Plastic housings are screwed to a steel frame at five points in each switch. The plastic is 2.5 mm thick there, and at up to 70 °C it would creep until the screws were loose. Design an insert that carries the clamping force past it.

The screw is an M5 with a button head 9.5 mm across. At 3 N m it pulls with 3 / (0.2 x 0.005) = 3,000 N. The head bears on one end of the insert, and flat steel lies at the other, with the M5 thread in or behind a hole of up to 6.4 mm. The head must still hold the plastic in place. The hole in the plastic will be made 0.1 mm larger than your part. We need 15,000 a year, dropped in by hand.

A plain tube does this job: the screw squeezes steel against steel, and the plastic is only kept from lifting. I make the tube 2.5 mm long, as thick as the plastic, so that the wall neither rattles nor takes the preload.

The outside is 8 mm. The hole in the plastic is then 8.1 mm, and the 9.5 mm head overlaps its edge by 0.7 mm all round. A tube as wide as the head would let the housing slip off over it.

The bore is 6 mm, which leaves 0.5 mm round the screw for errors of position between housing and frame. Round a 6.4 mm hole it bears on π/4 x (8² - 6.4²) = 18 mm², so 3,000 N press it with 166 MPa. Mild steel S235 bears that.

Both diameters suit precision tube, so each piece is just a saw cut. Tumbling takes off the burrs, which would otherwise hold the ends apart, and zinc plating protects it.

CAD program (build123d, mm):

```python
"""Screw sleeve."""

from build123d import *

WALL = 2.5
SCREW_SLEEVE = (8, 6)
ADD = Mode.ADD


def discs(dia, *centres):
    with BuildSketch() as sketch:
        with Locations(*(centres or [(0, 0)])):
            Circle(dia / 2)
    return sketch.sketch


def prism(plane, sketch, start, end, mode, draft):
    """Extrudes a sketch, or a list of them, between two offsets of the plane. With draft it narrows toward the end."""
    first, way, solids = plane.offset(start), plane.z_dir * (end - start), []
    for face in (f for one in (sketch if isinstance(sketch, list) else [sketch]) for f in one.faces()):
        solid = Solid.extrude(first * face, way)
        sides = [f for f in solid.faces() if abs(f.normal_at().dot(plane.z_dir)) < 0.5]
        solids.append(solid.draft(sides, Plane(first.origin, z_dir=way), draft) if draft else solid)
    add(solids, mode=mode)


def along_z(sketch, start, end, mode=ADD, draft=0):
    prism(Plane.XY, sketch, start, end, mode, draft)


def tube(outer, bore, length):
    with BuildPart() as part:
        along_z(discs(outer) - discs(bore), 0, length)
    return part.part


result = tube(*SCREW_SLEEVE, WALL)
```
